Four motor leads enter a closed room in a robot's forearm. Weld fume must stay outside, and the leads must be held here, because they twist up to 150° either way farther back.

Interfaces, from the centre of the inlet:
- Seat: a bore 24.5 mm across and 5 mm deep. A 20 mm hole goes on through its floor.
- A flat steel plate, also with a 20 mm hole, is screwed down flush with the top of the seat.
- Leads: two of 6.5 mm and two of 5 mm, round, with smooth jackets. Their contacts are fitted after threading.

Grease and oil mist are present. One inlet per robot, 400 robots a year.

A stuffing box does both jobs: squeeze rubber in a closed seat, and it presses on the leads as well as the walls. Cable glands would need four threads where there is room for one 20 mm hole.

The seal is 6 mm thick in a 5 mm seat, so the plate squeezes it by 1 mm, a sixth. It is 25 mm across for the 24.5 mm bore and stays put while the leads are threaded. The four holes, 6.3 and 4.8 mm, are each 0.2 mm under their lead, which closes them before the plate goes on.

The thick leads lie on one diagonal and the thin ones on the other. That keeps every lead inside the 20 mm openings and leaves about 2 mm of rubber between neighbours. No slits are needed, since the contacts come later.

NBR stands the oil. A water jet cuts outline and holes from 6 mm sheet. A steel-rule die would dish the holes in rubber this thick, and 2 mm between neighbours is too little for its punches.

The model, in build123d:

```python
"""Lead seal. The leads are drawn through it before their contacts go into the plugs"""

import math
from collections import namedtuple
from build123d import *

STOCK = 2.5
PITCH = {3: 0.5, 4: 0.7, 5: 0.8, 6: 1, 8: 1.25, 10: 1.5, 12: 1.75, 16: 2}
TAP_DRILL = {3: 2.5, 4: 3.3, 5: 4.2, 6: 5, 8: 6.8, 10: 8.5, 12: 10.2}
DRILL_POINT = 0.18  # length of a 140 degree point, in diameters
REAM_STOCK, REAM_RUN_OUT = 0.2, 1  # the drill before a reamer is so much smaller, and in a blind hole so much deeper
X, Y, Z = Vector(1, 0, 0), Vector(0, 1, 0), Vector(0, 0, 1)
CUT = Mode.SUBTRACT


def point(up, level, u=0, v=0):
    """A point on a face square to an axis: u and v are y and z on an x face, x and z on a y face, x and y on a z face."""
    return Vector(level, u, v) if up.X else Vector(u, level, v) if up.Y else Vector(u, v, level)


def points(up, level, places):
    return [point(up, level, u, v) for u, v in places]


def seat(at, up):
    return Plane(origin=at, x_dir=Y if up.X else X, z_dir=up)


def rounded(u0, u1, v0, v1, r=0):
    return [(u0, v0, r), (u1, v0, r), (u1, v1, r), (u0, v1, r)]


def outline(up, level, corners):
    """A sketch of straight sides through corners (u, v, radius)."""
    tips = [point(up, level, u, v) for u, v, _ in corners]
    bends = []
    for before, tip, after, (_, _, r) in zip(tips[-1:] + tips[:-1], tips, tips[1:] + tips[:1], corners):
        a, b = (before - tip).normalized(), (after - tip).normalized()
        half = math.acos(a.dot(b)) / 2
        bends.append((tip + a * (r / math.tan(half)), tip + (a + b).normalized() * (r / math.sin(half) - r), tip + b * (r / math.tan(half))))
    edges = []
    for (start, middle, end), following in zip(bends, bends[1:] + bends[:1]):
        if (end - start).length > 1e-6:
            edges.append(Edge.make_three_point_arc(start, middle, end))
        if (following[0] - end).length > 1e-6:
            edges.append(Edge.make_line(end, following[0]))
    return Face(Wire(edges))


def rise(length, angle=1):
    return abs(length) * math.tan(math.radians(angle))


def turned(profile, where=Plane.XY, mode=Mode.ADD):
    """Revolves a profile of (diameter, level) or (diameter, level, chamfer) corners."""
    return revolve(Face(Wire.make_polygon([where.from_local_coords((d / 2, 0, z)) for d, z in contour(profile)])), Axis(where.origin, where.z_dir), mode=mode)


def contour(profile):
    corners = []
    for before, (d, z, *edge), after in zip(profile[-1:] + profile[:-1], profile, profile[1:] + profile[:1]):
        for other in (before, after) if edge else ():
            share = edge[0] / math.hypot((other[0] - d) / 2, other[1] - z)
            corners.append((d + (other[0] - d) * share, z + (other[1] - z) * share))
        corners += [] if edge else [(d, z)]
    return corners


def boss(up, d, start, end, u=0, v=0, mode=Mode.ADD, draft=0):
    tip = d - 2 * abs(end - start) * math.tan(math.radians(draft))
    return turned([(0, start), (d, start), (tip, end), (0, end)], seat(point(up, 0, u, v), point(up, 1)), mode)


Facing = namedtuple("Facing", "name up level corners high", defaults=[STOCK + 1])
RingFace = namedtuple("RingFace", "name up level d inner at high", defaults=[0, (0, 0), STOCK + 1])
Pocket = namedtuple("Pocket", "name up level corners high")
Bore = namedtuple("Bore", "name up level d depth cored lead at above slope", defaults=[0, 0, (0, 0), 0, 45])  # the lead-in's depth, and its slope to the axis
Groove = namedtuple("Groove", "name up level d width bore at", defaults=[(0, 0)])
Tapped = namedtuple("Tapped", "name up level places size depth through pitch run_out", defaults=[False, None, 2.5])  # run_out: pitches by which the drill goes deeper than the tap
Drilled = namedtuple("Drilled", "name up level places d depth kind", defaults=["through"])  # through, flat, blind, reamed, blind reamed
Slot = namedtuple("Slot", "name up level ends width high")  # ends: the centres of its round ends


def drill_depth(holes):
    return holes.depth + holes.run_out * (holes.pitch or PITCH[holes.size])


def core_drill(holes):
    return holes.size - holes.pitch if holes.pitch else TAP_DRILL[holes.size]


def section(f):
    """Half section of a round feature, from its face down."""
    if isinstance(f, RingFace):
        return [(f.inner, 0), (f.d, 0), (f.d, f.high), (f.inner, f.high)]
    if isinstance(f, Groove):
        return [(0, 0), (f.d, 0), (f.d, f.width), (0, f.width)]
    if isinstance(f, Bore):
        mouth = [(f.d, -f.lead), (f.d + 2 * rise(f.lead, f.slope), 0)] if f.lead else [(f.d, f.above)]
        return [(0, -f.depth), (f.d, -f.depth), *mouth, (0, mouth[-1][1])]
    if isinstance(f, Tapped) and not f.through:
        d, deep = core_drill(f), drill_depth(f)
        return [(0, -deep - DRILL_POINT * d), (d, -deep), (d, -f.depth), (f.size, -f.depth), (f.size, 1), (0, 1)]
    if isinstance(f, Drilled) and f.kind == "blind":
        return [(0, -f.depth - DRILL_POINT * f.d), (f.d, -f.depth), (f.d, 1), (0, 1)]
    if isinstance(f, Drilled) and f.kind == "blind reamed":
        d, deep = f.d - REAM_STOCK, f.depth + REAM_RUN_OUT
        return [(0, -deep - DRILL_POINT * d), (d, -deep), (d, -f.depth), (f.d, -f.depth), (f.d, 1), (0, 1)]
    d = f.size if isinstance(f, Tapped) else f.d
    deep = f.depth + (0 if isinstance(f, Drilled) and f.kind == "flat" else 0.5)
    return [(0, -deep), (d, -deep), (d, 1), (0, 1)]


def machine(features):
    """Cuts a list of machined features."""
    cutters = []
    for f in features:
        if isinstance(f, (Facing, Pocket)):
            cutters.append(extrude(outline(f.up, f.level, f.corners), amount=f.high, dir=f.up, mode=Mode.PRIVATE))
        elif isinstance(f, Slot):
            ((u0, v0), (u1, v1)), r = sorted(f.ends), f.width / 2
            cutters.append(extrude(outline(f.up, f.level, rounded(u0 - r, u1 + r, v0 - r, v1 + r, r)), amount=f.high, dir=f.up, mode=Mode.PRIVATE))
        else:
            places = f.places if isinstance(f, (Tapped, Drilled)) else [f.at]
            cutters += [turned(section(f), seat(at, f.up), Mode.PRIVATE) for at in points(f.up, f.level, places)]
    add(cutters, mode=CUT)


def holes(up, level, places, d, depth):
    machine([Drilled("", up, level, places, d, depth, "flat")])


LEAD_SEAL_D = 25
LEAD_SEAL_T = 6
LEAD_HOLES = [(-3.5, -3.5), (4, -4), (-4, 4), (3.5, 3.5)]
POWER_LEAD_D = 6.5
ENCODER_LEAD_D = 5
LEAD_SIZES = (POWER_LEAD_D, ENCODER_LEAD_D, ENCODER_LEAD_D, POWER_LEAD_D)
LEAD_SEAL_HOLES = [(d - 0.2, at) for d, at in zip(LEAD_SIZES, LEAD_HOLES)]

with BuildPart() as seal:
    boss(Z, LEAD_SEAL_D, 0, LEAD_SEAL_T)
    for d, at in LEAD_SEAL_HOLES:
        holes(Z, LEAD_SEAL_T, [at], d, LEAD_SEAL_T)

result = seal.part
```
